Twenty-eight magnets, bonded as a 48 g set 66.74 mm across, turn around a drone motor's stator at up to 5,500 rpm, and this part holds them from outside and closes the magnetic circuit behind them. Measured from the motor's mounting face, the magnets run from 11 to 29 mm, and an aluminium cap, 70 mm across, has a 66.9 mm spigot from 29 to a shoulder at 33 mm, on which the part is pressed; the fixed foot below is 64 mm across and 7 mm high. The finished rotor is balanced with putty and passes on 1.6 N m, in dry outdoor air, and 1,200 are made a year.

The part has to conduct magnetic flux, which rules out aluminium and most stainless grades. I take mild steel and paint it against rust, with the bore masked for bond and press fit.

The bore is 66.8 mm: 0.1 mm tight on the spigot, and 0.06 mm loose on the magnets for adhesive. Outside it is 70 mm, flush with the cap, so the wall is 1.6 mm. Spin hardly loads it: at 5,500 rpm the magnets and the ring's own mass stress it to about 6 MPa, far less than the press fit does. Whether the wall saturates must be measured on the first motor.

It runs from 8 to 33 mm, 1 mm above the foot. That leaves 3 mm of free rim below the magnets for putty. A 0.5 mm lead-in helps the press. Turning and boring on the end of a thick tube, then parting off, keeps the thin wall round, since it is never gripped.

The part in FreeCAD (millimetres):

```python
"""Rotor ring."""

import FreeCAD as App
import Part
from FreeCAD import Vector

LEAD_IN = 0.5
MOTOR_D = 70
RING_BORE, RING_Z, RING_TOP = 66.8, 8, 33
EDGE = 0.3
RING_OUTSIDE = [(MOTOR_D / 2 - EDGE, RING_Z), (MOTOR_D / 2, RING_Z + EDGE), (MOTOR_D / 2, RING_TOP)]
RING_INSIDE = [(RING_BORE / 2 + LEAD_IN, RING_TOP), (RING_BORE / 2, RING_TOP - LEAD_IN), (RING_BORE / 2, RING_Z)]


def half_section(points):
    corners = [Vector(x, 0, z) for x, z in points]
    return Part.Face(Part.makePolygon(corners + corners[:1]))


result = half_section(RING_OUTSIDE + RING_INSIDE).revolve(Vector(0, 0, 0), Vector(0, 0, 1), 360)
Part.show(result)
```
